One shaft under the breaker's lid works all three poles by turning 30°. Please design it. Its cranks and levers are steel plates 5 to 10 mm thick, and will be cut to suit.

Positions along the shaft, from the middle pole, with the drive on the plus side:
- crank pairs: 0 and ±165 mm
- opening spring's lever: −113 mm; damper's lever: +40 mm
- two 6005 bearings (25 mm bore, 12 mm wide), with their inner faces at −192 and +253 mm
- lip seal for a 25 mm shaft: 268 to 275 mm
- coupling with a 17 mm square bore: from 278 mm; the drive's own shaft fills it from 289 mm on

Closed, each pole's rod pulls down 760 N at 45 mm radius, and the opening spring 670 N at 34 mm. Together that is 3 × 760 × 0.045 + 670 × 0.034 = 125 N m, all of it through the coupling. Dew forms inside. 1,500 a year.

The cranks and levers are welded on, so the shaft is S355, which welds well. It starts as 30 mm bright bar, and only its ends are machined.

At the middle pole the rods bend it with 1,290 N × 198 mm − 760 N × 165 mm = 130 N m, or 49 MPa in a 30 mm bar. That diameter also leaves shoulders 2.5 mm high for the bearings, 445 mm apart.

Both ends are turned to 25 mm. The one at the drive is long enough for bearing and seal together. A sharp 25 mm edge at the square would cut the seal's lip as the shaft goes in. So the journal ends there in a 30° lead-in, 2.2 mm long, down to 22.5 mm, the size over the square's corners; this leaves 0.6 mm of full diameter beyond the seal.

The weakest section is the square that enters the coupling: 125,000 / (0.208 × 16.9³) = 125 MPa, where S355 yields at about 205 MPa in shear. At 16.9 mm across flats it slides into the coupling with 0.1 mm of play. It is 11 mm long and stops just short of the drive's shaft.

The shaft is zinc-plated together with its cranks, against dew. The bearing seats measure 25.012 mm over the zinc, so for a coat of 8 µm they are turned to 24.996 mm. The model still has them at 25.012 mm, the size over the zinc.

CAD program (build123d, mm):

```python
"""Main shaft. Lies along y, in its place."""

from build123d import *

MAIN_D = 30
JOURNAL_D = 25
SQUARE = 17
BEARING_Y = (-192, 253)
BEARING_W = 12
COUPLING_Y = 289
SQUARE_L = 11
SQUARE_PLAY = 0.1
SQUARE_ROUND = 22.5
MAIN_ENDS = (BEARING_Y[0] - BEARING_W, COUPLING_Y - 0.25)
Y = Vector(0, 1, 0)
CUT = Mode.SUBTRACT
STANDING = (Align.CENTER, Align.CENTER, Align.MIN)


def boss(d, start, way, length, mode=Mode.ADD):
    with Locations(Plane(start, z_dir=way).location):
        Cylinder(d / 2, length, align=STANDING, mode=mode)


def drill(d, start, way, depth):
    boss(d, start, way, depth, CUT)


def square_end(y0, y1):
    """Its corners are turned off."""
    with BuildSketch(Plane.XZ.offset(-y1)) as sketch:
        Rectangle(SQUARE - SQUARE_PLAY, SQUARE - SQUARE_PLAY)
        Circle(SQUARE_ROUND / 2, mode=Mode.INTERSECT)
    drill(MAIN_D, (0, y0, 0), Y, y1 - y0)
    extrude(sketch.sketch, y1 - y0)


def lead_in(y1):
    """Spreads the seal's lip at 30 degrees, from the square's corners up to the journal."""
    r, corner = MAIN_D / 2, SQUARE_ROUND / 2
    with BuildSketch() as sketch:
        Polygon((corner, y1), (r, y1 - (r - corner) * 3**0.5), (r, y1), align=None)
    revolve(sketch.sketch, Axis.Y, mode=CUT)


start, end = MAIN_ENDS
with BuildPart() as part:
    boss(JOURNAL_D + 0.012, (0, start, 0), Y, end - start)
    chamfer(part.edges().filter_by(GeomType.CIRCLE), 1)
    boss(MAIN_D, (0, BEARING_Y[0], 0), Y, BEARING_Y[1] - BEARING_Y[0])
    lead_in(end - SQUARE_L)
    square_end(end - SQUARE_L, end)

result = part.part
```
